Please design the engine cowl for an unmanned aircraft, 24 a year. Measure y aft from the aircraft's datum, z up from the ground and x from the centreline.

- The pod's shell ends at y = 470. Its lines there are a rounded section, 334 wide, from z = 391 to 598, but the shell is cut off under the wing, at z = 584.
- The tail's lines run on to y = 738, 112 wide, z = 444 to 540.
- Four M4 nuts sit in the shell at y = 451: x = ±166, z = 531, and x = ±140, z = 423.
- The wing's trailing edge crosses the top at y = 518, z = 588.
- A leg comes through the belly on the centreline. Its flange, 61.2 wide, fills y = 472 to 574.
- A hot muffler, 144 long, lies across at y = 617, z = 436.
- A baffle at y = 541 has a lip seal that needs a smooth wall. Two fans in it draw cooling air from ahead.
- The engine's shaft, 30 in diameter, runs out through the tail at x = 0, z = 492. Behind the cowl it carries a hub 50 in diameter for the propeller.

The cowl goes on from behind, with leg and engine already fitted and the propeller still off.

The cowl needs two air inlets, a notch for the wing and a way past the leg, all in one curved shell. At 24 a year I print it in PA12, which needs no tool for these shapes.

The wall is 1.8 mm and stands 0.6 mm outside the pod's lines. It slips over the last 30 mm of the shell and takes four M4 screws. The inside follows the same lines, so the baffle's lip has an even seat.

Two hoods low on the sides face forward, 92 mm wide and about 30 mm proud at their mouths. They sink into the wall by y = 536, ahead of the baffle, so they feed only the cold side.

The belly slot is 62 mm wide and open at the front edge, so the cowl can slide forward past the leg. It runs into a 190 × 82 mm window under the muffler, where the hot air leaves. The top is notched from z = 550 up, round the trailing edge. The tail end is left open, so the cowl passes over the engine's hub and clears its shaft.

The model, in FreeCAD:

```python
"""Cowl."""

import math
import FreeCAD as App
import Part
from FreeCAD import Vector

LEAN = 0.03  # draft of the formed hulls at their parting
CLEAR = {3: 3.4, 4: 4.5, 5: 5.5, 6: 6.6, 8: 9}
POD = ((-1503, 5, 376, 386, 2), (-1499, 15, 366, 396, 2), (-1490, 27, 354, 408, 2), (-1473, 41, 341, 421, 2), (-1450, 54, 330, 435, 2),
       (-1370, 86, 311, 474, 2.1), (-1200, 141, 293, 531, 2.3), (-1000, 190, 279, 576, 2.5), (-850, 216, 272, 596, 2.5),
       (-600, 240, 270, 613, 2.5), (-310, 246, 286, 618, 2.5), (0, 236, 322, 620, 2.5), (270, 206, 363, 614, 2.5), (470, 167, 391, 598, 2.5),
       (620, 130, 405, 576, 2.5), (690, 104, 416, 564, 2.3), (722, 80, 429, 553, 2.1), (738, 56, 444, 540, 2))
COWL_STATIONS = (440, 475, 510, 545, 580, 615, 650, 675, 695, 710, 722, 731, 738)
COWL_SCREW_Y, COWL_SCREW_TURNS = 451, (20, -40)
COWL_WALL, COWL_PLAY, COWL_SLOT, COWL_NOTCH, MUFFLER_WINDOW = 1.8, 0.6, 62, (300, 172), (190, 82)
SCOOP, SCOOP_Y, SCOOP_TURN = (46, 32), (470, 536), -45  # half width and height of each cooling inlet
FIREWALL_Y = 466
WING_TE = 518
ISOLATOR = (20, 20)
ENGINE_PLATE = 5
STANDOFF = (12, 50)
BAFFLE = 1.5
ENGINE_Y = FIREWALL_Y + ISOLATOR[1] + ENGINE_PLATE + STANDOFF[1] + BAFFLE
CYLINDER_Y = 75


def smooth(points):
    curve = Part.BSplineCurve()
    curve.interpolate(Points=points, Parameters=[float(k) for k in range(len(points))])
    return curve.toShape()


def row_at(rows, y):
    """The row at y, on curves that pass through the given rows without overshoot."""
    k = min(max(sum(r[0] <= y for r in rows) - 1, 0), len(rows) - 2)
    step = lambda j: rows[j + 1][0] - rows[j][0]
    rate = lambda j, i: (rows[j + 1][i] - rows[j][i]) / step(j)

    def slope(j, i):
        if j in (0, len(rows) - 1):
            return rate(min(j, len(rows) - 2), i)
        p, q, a, b = rate(j - 1, i), rate(j, i), 2 * step(j) + step(j - 1), step(j) + 2 * step(j - 1)
        return (a + b) / (a / p + b / q) if p * q > 0 else 0

    t, h = (y - rows[k][0]) / step(k), step(k)
    return [(1 + 2 * t) * (1 - t) ** 2 * rows[k][i] + t * (1 - t) ** 2 * h * slope(k, i) + t * t * (3 - 2 * t) * rows[k + 1][i] + t * t * (t - 1) * h * slope(k + 1, i) for i in range(1, 5)]


def hull_spot(rows, y, turn):
    """The outside at y, from turn -90 (keel) through 0 (widest) to 90 (crown)."""
    half, low, high, n = row_at(rows, y)
    c, s = math.cos(math.radians(turn)), math.sin(math.radians(turn))
    r = (abs(c) ** n + abs(s) ** n) ** (-1 / n)
    return Vector(half * r * c, y, (low + high) / 2 + (high - low) / 2 * r * s - LEAN * half * r * abs(c) * s**3)


def hull_normal(rows, y, turn):
    along = hull_spot(rows, y + 0.1, turn) - hull_spot(rows, y - 0.1, turn)
    n = along.cross(hull_spot(rows, y, turn + 0.1) - hull_spot(rows, y, turn - 0.1))
    n.normalize()
    return n


def hull_point(rows, y, turn, inset=0.0):
    n = hull_normal(rows, y, turn)
    flat = Vector(n.x, 0, n.z)
    return hull_spot(rows, y, turn) - flat * (inset / flat.dot(flat))


TURNS = [-90 + 7.5 * k for k in range(25)]


def outline(points):
    """Both sides of a section from its port points, keel to crown."""
    return Part.Wire([smooth(points), smooth([Vector(-p.x, p.y, p.z) for p in points[::-1]])])


def hull(rows, stations, inset=0.0):
    return Part.makeLoft([outline([hull_point(rows, y, t, inset) for t in TURNS]) for y in stations], True, False, False, 8)


def scoop(side, inset):
    """A hood that faces forward and sinks into the cowl's lower side."""
    n = hull_normal(POD, SCOOP_Y[0], SCOOP_TURN)
    across = Vector(side * n.z, 0, -n.x)
    across.normalize()
    up = Vector(0, 1, 0).cross(across)
    sections = []
    for y, sunk in zip(SCOOP_Y, (0, SCOOP[1] + 1)):
        p = hull_point(POD, y, SCOOP_TURN, sunk)
        middle = Vector(side * p.x, p.y, p.z)
        ellipse = Part.Ellipse(middle + across * (SCOOP[0] - inset), middle + up * (SCOOP[1] - inset), middle)
        sections.append(Part.Wire([ellipse.toShape()]))
    return Part.makeLoft(sections, True, False, False, 8)


def opening(points, z, height, radius):
    """An upright block with rounded corners, to cut with."""
    corners = [Vector(x, y, z) for x, y in points]
    block = Part.Face(Part.makePolygon(corners + corners[:1])).extrude(Vector(0, 0, height))
    return block.makeFillet(radius, [e for e in block.Edges if e.BoundBox.ZLength > height / 2])


def make_cowl():
    cowl = hull(POD, COWL_STATIONS, -COWL_PLAY - COWL_WALL)
    for side in (1, -1):
        cowl = cowl.fuse(scoop(side, 0))
        cowl = cowl.cut(scoop(side, COWL_WALL))
    cowl = cowl.cut(hull(POD, COWL_STATIONS, -COWL_PLAY))

    # round the wing's trailing edge
    notch = [(s * w / 2, y) for s, w, y in ((-1, COWL_NOTCH[0], 400), (1, COWL_NOTCH[0], 400), (1, COWL_NOTCH[1], WING_TE + 2), (-1, COWL_NOTCH[1], WING_TE + 2))]
    cowl = cowl.cut(opening(notch, 550, 80, 6))

    # the hot muffler stands in the open, where the cooling air leaves
    middle = ENGINE_Y + CYLINDER_Y
    front, back = middle - MUFFLER_WINDOW[1] / 2, middle + MUFFLER_WINDOW[1] / 2
    slot, window = COWL_SLOT / 2, MUFFLER_WINDOW[0] / 2
    muffler = [(-slot, middle - 200), (slot, middle - 200), (slot, front), (window, front),
               (window, back), (-window, back), (-window, front), (-slot, front)]
    cowl = cowl.cut(opening(muffler, 350, 100, 12))

    for turn in COWL_SCREW_TURNS:
        p, n = hull_spot(POD, COWL_SCREW_Y, turn), hull_normal(POD, COWL_SCREW_Y, turn)
        for side in (1, -1):
            out = Vector(side * n.x, n.y, n.z)
            start = Vector(side * p.x, p.y, p.z) - out * 2
            cowl = cowl.cut(Part.makeCylinder(CLEAR[4] / 2, 7, start, out))
    return cowl


result = make_cowl()
Part.show(result)
```
